- What it does: couples the last two joints of a robot finger, so that the fingertip bends as far as the link before it.
- It joins two parallel crank pins, each 2.5 mm in diameter, 23.75 mm apart.
- It turns by about 90° on each pin at every closing of the finger.
- Pull: up to 400 N, when the closed fingertip presses on the palm.
- At each pin it runs between two lugs 2.5 mm apart, in free room of 2.87 mm radius.
- Between the pins it passes a slot that reaches 1.1 mm to one side of its middle plane and 2.65 mm to the other.
- It also passes the two joints' pivot pins, each 3 mm in diameter: one when the finger is straight, the other when it is closed. Their axes then lie 4.08 mm from the line between the crank pins.
- Play at the pins shows as a loose fingertip.
- Greased, indoors, 800 a year.

A flat link with two eyes is a job for strip: laser-cut spring steel, with the eyes reamed afterwards, because their distance and fit set how well the joints keep together.

The strip is 1.9 mm thick, which leaves 0.15 mm at the tightest side of the slot and 0.3 mm at each lug. The eyes are 2.53 mm, for 0.03 mm of play on the pins. Their outside radius is 2.5 mm, within the 2.87 mm of room.

Between the eyes the bar narrows to 3.3 mm, with R3 fillets. That leaves 4.08 - 1.65 - 1.5 = 0.93 mm to each pivot pin, where the eyes' full width would leave 0.08 mm. Stress is low: 400 N / (3.3 × 1.9) = 64 MPa in the neck and 400 N / (2.47 × 1.9) = 85 MPa beside an eye. The hard strip is there for wear, since the pins press on the eyes with 400 N / (2.5 × 1.9) = 84 MPa while they turn.

The part in build123d (millimetres):

```python
"""Short bar."""

import math
from collections import namedtuple
from build123d import *

Hole = namedtuple("Hole", "kind at way d depth pitch corner", defaults=(0, None))  # pitch: of a fine thread; corner: of a hexagon
UP = (0, 0, 1)
PITCH = {1.6: 0.35, 2: 0.4, 2.5: 0.45, 3: 0.5}  # ISO 261, coarse
LEAD_IN = 0.3  # chamfer at the mouth of each seat
END_Y, END_Z = 4.5, 25  # end pivot, from the middle pivot
(HOUSING_CRANK, MIDDLE_CRANK), (BASE_CRANK, TIP_CRANK) = (((-a, b), (b, a)) for a, b in ((3, 4.6), (1.3, 5.3)))  # y and z from their pivots
CRANK_EYE = 2.53
BAR_T = 1.9
BAR_NECK = 3.3
EYE_R = 2.5
BAR_FILLET = 3


def spot(axis, along, a, b):
    return Vector({"X": (along, a, b), "Y": (a, along, b), "Z": (a, b, along)}[axis])


def outline(axis, along, corners):
    """A closed sketch across an axis, from corners (a, b) or (a, b, radius)."""
    points, ends, edges = [spot(axis, along, *c[:2]) for c in corners], [], []
    for k, (corner, p) in enumerate(zip(corners, points)):
        back, on = (points[k - 1] - p).normalized(), (points[(k + 1) % len(points)] - p).normalized()
        r, half = corner[2] if len(corner) > 2 else 0, math.radians(back.get_angle(on)) / 2
        reach = r / math.tan(half)
        ends.append((p + back * reach, p + (back + on).normalized() * (r / math.sin(half) - r) if r else None, p + on * reach))
    for k, (start, middle, end) in enumerate(ends):
        if (start - ends[k - 1][2]).length > 1e-6:
            edges.append(Edge.make_line(ends[k - 1][2], start))
        if middle is not None:
            edges.append(Edge.make_three_point_arc(start, middle, end))
    return Face(Wire(edges))


def band(axis, along, circles):
    """A closed sketch that runs anticlockwise round circles (a, b, radius), as a taut band does. A negative radius gives an inside round."""
    normals = [math.atan2(b1 - b0, a1 - a0) - math.acos((r0 - r1) / math.hypot(a1 - a0, b1 - b0)) for (a0, b0, r0), (a1, b1, r1) in zip(circles, circles[1:] + circles[:1])]
    on, edges = lambda circle, angle: spot(axis, along, circle[0] + circle[2] * math.cos(angle), circle[1] + circle[2] * math.sin(angle)), []
    for k, circle in enumerate(circles):
        start, end = normals[k - 1], normals[k]
        edges.append(Edge.make_line(on(circles[k - 1], start), on(circle, start)))
        if circle[2]:
            edges.append(Edge.make_three_point_arc(on(circle, start), on(circle, start + (end - start) % math.copysign(2 * math.pi, circle[2]) / 2), on(circle, end)))
    return Face(Wire(edges))


def hexagon(across, r=0, a=0, b=0):
    corner = across / math.sqrt(3)
    return [(a + corner * math.cos(k * math.pi / 3), b + corner * math.sin(k * math.pi / 3), r) for k in range(6)]


def prism(axis, start, end, corners):
    return Solid.extrude(outline(axis, start, corners), spot(axis, end - start, 0, 0))


def hole_profile(hole):
    """(radius, depth) down a hole. Tapped and reamed holes have their pilot and its point below them."""
    r, point = hole.d / 2, math.tan(math.radians(31))
    if hole.kind == "sink":
        return [(r, -hole.depth), (r, 0), (r - (deep := 2 * LEAD_IN if hole.depth < 0.1 else r - 0.5), deep), (0, deep)]
    if hole.kind == "tap":
        pitch = hole.pitch or PITCH[hole.d]
        core, deep = r - pitch / 2, hole.depth + 2 * pitch
        return [(r, 0), (r, hole.depth), (core, hole.depth), (core, deep), (0, deep + core * point)]
    if hole.kind == "dowel":
        return [(r, 0), (r, hole.depth), (r - 0.1, hole.depth), (r - 0.1, hole.depth + 0.6), (0, hole.depth + 0.6 + (r - 0.1) * point)]
    return [(r, 0), (r, hole.depth), (0, hole.depth + (r * point if hole.kind == "drill" else 0))]


def drill(holes):
    """Kinds: drill, flat (flat-bottomed), sink (90 degrees), tap, nut (tapped through), ream (through), dowel (reamed, blind), seat (reamed in a deeper hole), bore, hex (broached)."""
    for hole in holes:
        profile = hole_profile(hole)
        cutter = prism("Z", 0, hole.depth, hexagon(hole.d)) if hole.kind == "hex" else Solid.revolve(outline("Y", 0, [(0, profile[0][1]), *profile]), 360, Axis.Z)
        add(Plane(hole.at, x_dir=hole.corner, z_dir=hole.way) * cutter, mode=Mode.SUBTRACT)


SHORT_BAR_WAY = Vector(0, END_Y + TIP_CRANK[0] - BASE_CRANK[0], END_Z + TIP_CRANK[1] - BASE_CRANK[1])
SHORT_BAR_EYES = [(0, 0), (SHORT_BAR_WAY.length, 0)]


def bar(circles, eyes):
    with BuildPart() as piece:
        extrude(band("Z", 0, circles), BAR_T, dir=UP)
        drill([Hole("flat", (*eye, 0), UP, CRANK_EYE, BAR_T) for eye in eyes])
    return piece.part


eyes = SHORT_BAR_EYES

length, run, off = SHORT_BAR_WAY.length, EYE_R + 1, BAR_NECK / 2 + BAR_FILLET

result = bar([(0, 0, EYE_R), (run, -off, -BAR_FILLET), (length - run, -off, -BAR_FILLET), (length, 0, EYE_R), (length - run, off, -BAR_FILLET), (run, off, -BAR_FILLET)], eyes)
```
